The piston rod of a balancing cylinder pulls down on two upright plates through this part. The plates are 20 mm thick, their inner faces lie 40 mm each side of the rod's axis, and each has a 35 mm bore. The rod is 45 mm across and ends in an M24 thread that passes through the part and takes a nut. A 48 mm cap closes each outer end and is held by an M12 bolt. The pull reaches 38 kN when the supply stands at 0.8 MPa, and it comes and goes with every lift. Production is 100 a year.

It is a short beam loaded in the middle and held at its ends, so it is turned from 42CrMo4 with a thick centre and two journals. The journals are 34.96 mm and end flush with the plates' outer faces. Each takes 19 kN about 10 mm from its shoulder: 0.19 kN m, or 45 MPa.

The centre is 65 mm across. Two milled flats, 44 mm apart, give the rod's shoulder and the nut a square seat, and a 25 mm cross hole clears the M24 thread. There the moment is at most 19 kN x 50 mm = 0.95 kN m, which gives about 100 MPa on what the hole and flats leave.

The centre is 79.6 mm long, so it has 0.2 mm of play to each plate and doesn't force them apart. Both ends are tapped M12, 23 mm deep, for the caps.

CAD program (OpenSCAD, mm):

```openscad
// Cross spindle.

$fn = 96;

PITCH = 1.75;  // M12
CORE_D = 10.2;
PIN_D = 35;
PIN_PLAY = 0.04;
SLIDE_IN = 40;
SLIDE_T = 20;
CROSS_FLAT = 22;
COLLAR_D = 65;
CHAMFER = 1;

end = SLIDE_IN + SLIDE_T;
shoulder = SLIDE_IN - 0.2;
journal = PIN_D - PIN_PLAY;
eps = 0.01;

// A cylinder centred on the origin, chamfered at both ends.
module turned(d, length, chamfer) {
    r = d / 2;
    h = length / 2;
    rotate_extrude()
        polygon([
            [0, -h], [r - chamfer, -h], [r, -h + chamfer],
            [r, h - chamfer], [r - chamfer, h], [0, h]
        ]);
}

// Blind hole with the drill's point, down from the origin.
module drilled(d, depth) {
    rotate_extrude()
        polygon([[0, eps], [d / 2, eps], [d / 2, -depth], [0, -depth - 0.3 * d]]);
}

// Blind thread, drilled three pitches deeper.
module tapped(d, core_d, depth, pitch) {
    translate([0, 0, -depth])
        cylinder(d = d, h = depth + eps);
    drilled(core_d, depth + 3 * pitch);
}

difference() {
    union() {
        turned(journal, 2 * end, CHAMFER);
        intersection() {
            turned(COLLAR_D, 2 * shoulder, CHAMFER);
            cube([80, 2 * CROSS_FLAT, 2 * end], center = true);
        }
    }
    rotate([90, 0, 0])
        cylinder(d = 25, h = 2 * CROSS_FLAT + 2, center = true);
    for (side = [0, 1])
        mirror([0, 0, side])
            translate([0, 0, end])
                tapped(12, CORE_D, 23, PITCH);
}
```
